Under the lid of a pool robot we need a part that closes the filter basket's top and leads the pump's water to an outlet in the lid.

Datum: centre of the basket rim's top face; x toward the lid's hinge.
- **Basket:** rim opening 97 x 187 mm, corner radius 6.5. Springs press the rim up with 72 N.
- **Pump riser:** outside x -100.4 to -65.1, y ±56.9, top at z -1.5.
- **Lid:** bosses end at z 2.5, at (-73, ±66) and (79, ±49), for 4.2 mm screws. Its inner face lies 12 to 39 mm above the datum.
- **Outlet grille:** 46 x 78 mm, under the lid's mouth of 42 x 74, centred at x 81; underside at z 24, falling 0.41 per mm toward the hinge. It is loose, and this part must hold it up.

Everything swings with the lid about x 100, z 1, and must find basket and riser again when it shuts. Flow is 15 m³/h at 0.05 bar. 30,000 a year.

The lid already makes a roof, so this part is a floor with side walls. They are 2.5 mm thick at the plate, and draft thins them to 1.7 mm where they stand highest. They stop 0.25 mm under the lid's inner face; at the outlet they stop 0.05 mm under the grille instead, and hold it in the lid. The passage narrows from the riser's width to the grille's. ASA matches the sunlit lid above it, and the mould parts in the plate, without slides.

The springs push the basket against the flat plate, and the plate against the lid's bosses. The screws carry none of that 72 N.

Both joints telescope, so small errors in height don't open them. A spigot enters the basket's rim by 4 mm, with about 0.4 mm of play. Four ribs reach 9.5 mm down and lead the basket under it as the lid closes.

The socket for the riser is 5.5 mm deep and overlaps it by 4 mm. Its inside flares by 7°, because the lid brings it down on an arc. Ribs 6 mm high stiffen the plate beside the passage.

CAD program (FreeCAD, mm):

```python
"""Lid channel. Closes the basket, and leads the pump's water to the top outlet. Both joints telescope, so that their heights may stray.
Drawn in its place in the robot: the brief's datum lies at x 211, y 0, z 235.
The cover named below is a fixed piece beside the lid's nose, whose surface runs on from the lid's."""

import FreeCAD as App
import Part
from FreeCAD import Vector
from math import radians, sin, sqrt, tan

WALL = 2.5
DRAFT = 0.6
SIDES = (-1, 1)
SCREW_HOLE = 4.5
CREST = [(40, 264, 34, 54, 261, 231), (56, 272, 34, 54, 269, 240), (72, 275, 34, 54, 272, 243), (100, 276.5, 33, 60, 271, 245), (130, 277, 32, 72, 260, 246),
         (170, 275.5, 31, 80, 254, 247), (210, 272.5, 31, 78, 252.5, 248.5), (244, 268.5, 32, 72, 252.5, 250), (256, 270.5, 34, 68, 253, 250.5),
         (268, 277, 35, 64, 253, 251), (290, 281, 35, 64, 253.5, 252), (330, 281, 35, 64, 254, 253)]
MOUTH_X, MOUTH_Z, MOUTH_SLOPE, MOUTH_LONG = 292, 265, -0.41, 42
HINGE_X = 311
LINER_Z, CHANNEL_HALF = 235, 38
LINER_SCREWS = [(138, 66), (290, 49)]
TRAY_Z = 179
RISER = (112.5, 144, 55)
RISER_PLAY = 0.5
BASKET_X = 211
BASKET = (116, 206)
BASKET_Z = 44
RIM_BORE = 9.6
RIM_R = 16
RIM_SPIGOT = 4
TAPER = tan(radians(DRAFT))


def both_sides(spots):
    return [(x, s * y) for x, y in spots for s in SIDES]


def outline(points, radii):
    """A closed outline with its corners rounded, each by its own radius."""
    corners, edges, ends = [Vector(*p) for p in points], [], []
    for k, (corner, radius) in enumerate(zip(corners, radii)):
        if not radius:
            ends.append((corner, corner, corner))
            continue
        back = (corners[k - 1] - corner).normalize()
        on = (corners[(k + 1) % len(corners)] - corner).normalize()
        half = back.getAngle(on) / 2
        middle = corner + (back + on).normalize() * (radius / sin(half) - radius)
        ends.append((corner + back * (radius / tan(half)), middle, corner + on * (radius / tan(half))))
    for k, arc in enumerate(ends):
        if radii[k]:
            edges.append(Part.Arc(*arc).toShape())
        edges.append(Part.LineSegment(arc[2], ends[(k + 1) % len(ends)][0]).toShape())
    return Part.Wire(edges)


def inset(points, by):
    """The corners of an anticlockwise outline, moved in."""
    moved = []
    for k, p in enumerate(points):
        a = (Vector(*p) - Vector(*points[k - 1])).normalize()
        b = (Vector(*points[(k + 1) % len(points)]) - Vector(*p)).normalize()
        shift = Vector(-a.y - b.y, a.x + b.x, 0) * (by / (1 + a.dot(b)))
        moved.append((p[0] + shift.x, p[1] + shift.y))
    return moved


def prism(points, z0, z1, r=0, draft=0, by=0):
    """An anticlockwise outline, set in by `by`, from z0 to z1 and narrowing toward z1."""
    radii = r if isinstance(r, (list, tuple)) else [r] * len(points)

    def ring(z, more):
        return outline([(x, y, z) for x, y in inset(points, more)],
                       [max(v - more, 0.3) if v > 0 else more - v if v else 0 for v in radii])

    if not draft:
        return Part.Face(ring(z0, by)).extrude(Vector(0, 0, z1 - z0))
    return Part.makeLoft([ring(z0, by), ring(z1, by + abs(z1 - z0) * tan(radians(draft)))], True, True)


def slab(x0, x1, y0, y1, z0, z1, r=0, draft=0, by=0):
    """A block with round corners, as given at z0 and narrowing toward z1."""
    (x0, x1), (y0, y1) = sorted((x0, x1)), sorted((y0, y1))
    return prism([(x0, y0), (x1, y0), (x1, y1), (x0, y1)], z0, z1, r, draft, by)


def across(points, y0=-250, y1=250):
    """A side profile in x and z, drawn across the robot."""
    corners = [Vector(x, y0, z) for x, z in points]
    return Part.Face(Part.makePolygon(corners + corners[:1])).extrude(Vector(0, y1 - y0, 0))


def below(x, z, slope):
    """All that lies under a slope through x, z."""
    return across([(-150, z + slope * (-150 - x)), (-150, -300), (450, -300), (450, z + slope * (450 - x))])


def between(rows, at):
    """A row of a table at any first value, on curves that never overshoot."""
    rates = [[(v - u) / (b[0] - a[0]) for u, v in zip(a, b)] for a, b in zip(rows, rows[1:])]
    slopes = [rates[0], *([2 * p * q / (p + q) if p * q > 0 else 0 for p, q in zip(a, b)] for a, b in zip(rates, rates[1:])), rates[-1]]
    k = min(max(sum(row[0] <= at for row in rows) - 1, 0), len(rows) - 2)
    h = rows[k + 1][0] - rows[k][0]
    t = (at - rows[k][0]) / h
    return [(1 + 2 * t) * (1 - t) ** 2 * a + t * (1 - t) ** 2 * h * p + t * t * (3 - 2 * t) * b + t * t * (t - 1) * h * q
            for a, b, p, q in zip(rows[k], rows[k + 1], slopes[k], slopes[k + 1])][1:]


def under_mouth(lift=0):
    return below(MOUTH_X, MOUTH_Z + lift, MOUTH_SLOPE)


def crest_height(x, y):
    crown, spine, valley, flank, rim = between(CREST, x)
    t = min(max((abs(y) - spine) / (valley - spine), 0), 1)
    low = flank - (flank - rim) * (abs(y) / 135) ** 2.3
    return low + (crown - 2 * (y / 40) ** 2 - low) * (1 - t) ** 3 * (1 + 3 * t)


def crest(by=0):
    """The top of lid and cover: a spine between two hollow flanks; `by` under it."""
    half, rings = (14, 26, 33, 38, 43, 49, 56, 65, 78, 95, 113, 133, 156), []
    stations = [float(y) for y in (*(-v for v in half[::-1]), 0, *half)]
    for x in range(40, 341, 12):
        points = []
        for y in stations:
            dx, dy = crest_height(x + 0.5, y) - crest_height(x - 0.5, y), crest_height(x, y + 0.5) - crest_height(x, y - 0.5)
            step = by * sqrt(1 + dx * dx + dy * dy) / (1 + dy * dy)
            points.append(Vector(x, y + step * dy, crest_height(x, y) - step))
        feet = [Vector(x, s * 170, 190) for s in SIDES]
        top = Part.BSplineCurve()
        top.interpolate(Points=points, Parameters=stations)
        rings.append(Part.Wire([top.toShape(),
                                Part.LineSegment(points[-1], feet[1]).toShape(),
                                Part.LineSegment(feet[1], feet[0]).toShape(),
                                Part.LineSegment(feet[0], points[0]).toShape()]))
    return Part.makeLoft(rings, True, False, False, 8)


def basket_spigot():
    """Enters the basket's rim, and four ribs lead the basket under it."""
    top, by = LINER_Z - BASKET_Z, RIM_BORE + 0.2
    out = BASKET[0] / 2 - by
    lead = [(out - 0.5, top), (out - 0.15, top - RIM_SPIGOT), (out - 4.5, top - 9.5), (out - 6, top - 9.5), (out - 6.5, top)]
    ribs = [across([(s * x, z) for x, z in lead]).common(slab(-60, 60, y - 0.9, y + 0.9, top, top - 10, draft=DRAFT))
            for s in SIDES for y in (-50, 50)]
    rim = basket_plan(by, top, top - RIM_SPIGOT, 2, RIM_R).cut(basket_plan(by + 1.8, top, top - RIM_SPIGOT, -2, RIM_R))
    return rim.fuse(ribs).translated(Vector(BASKET_X, 0, BASKET_Z))


def riser_socket(by, draft):
    return slab(*RISER[:2], -RISER[2], RISER[2], LINER_Z, LINER_Z - 5.5, 3, draft, (LINER_Z - TRAY_Z) * TAPER - WALL - RISER_PLAY - by)


def basket_plan(by, z0, z1, draft=0, r=3):
    return slab(-BASKET[0] / 2, BASKET[0] / 2, -BASKET[1] / 2, BASKET[1] / 2, z0, z1, r, draft, by)


x0, x1, wide, top = RISER[0] - WALL, MOUTH_X + MOUTH_LONG / 2 + 2, RISER[2] + WALL, LINER_Z + WALL
half = [(x1, CHANNEL_HALF), (HINGE_X - 5, CHANNEL_HALF), (298, RISER[2] - 4), (278, RISER[2]), (274, 62), (274, 108), (150, 108), (147, 74), (128, 74), (x0 - 2.2, 60)]
run = [(x1, CHANNEL_HALF), (MOUTH_X - 24, CHANNEL_HALF), (MOUTH_X - 42, wide), (x0, wide)]
way, radii = [*((x, -y) for x, y in run[::-1]), *run], [4, 20, -20, 12, 12, -20, 20, 4]

walls = prism(way, top, 285, radii, DRAFT).cut(prism(way, top, 285, radii, -DRAFT, WALL))
walls = walls.common(crest(WALL + 0.25))
walls = walls.cut(slab(MOUTH_X - 24, 400, -60, 60, 230, 300).cut(under_mouth(-5.85)))

channel = prism([*((x, -y) for x, y in half[::-1]), *half], LINER_Z, top)
channel = channel.fuse([walls, basket_spigot(), riser_socket(2.1, DRAFT).cut(riser_socket(0, -7))]).removeSplitter()
channel = channel.fuse([slab(160, 264, s * (y - 1), s * (y + 1), top, top + 6, draft=1) for s in SIDES for y in (76, 96)])
channel = channel.cut([slab(RISER[0] + 0.5, RISER[1], 0.5 - RISER[2], RISER[2] - 0.5, 230, top, 3),
                       *(Part.makeCylinder(SCREW_HOLE / 2, top - 230, Vector(x, y, 230)) for x, y in both_sides(LINER_SCREWS))])

result = channel.removeSplitter()
Part.show(result)
```
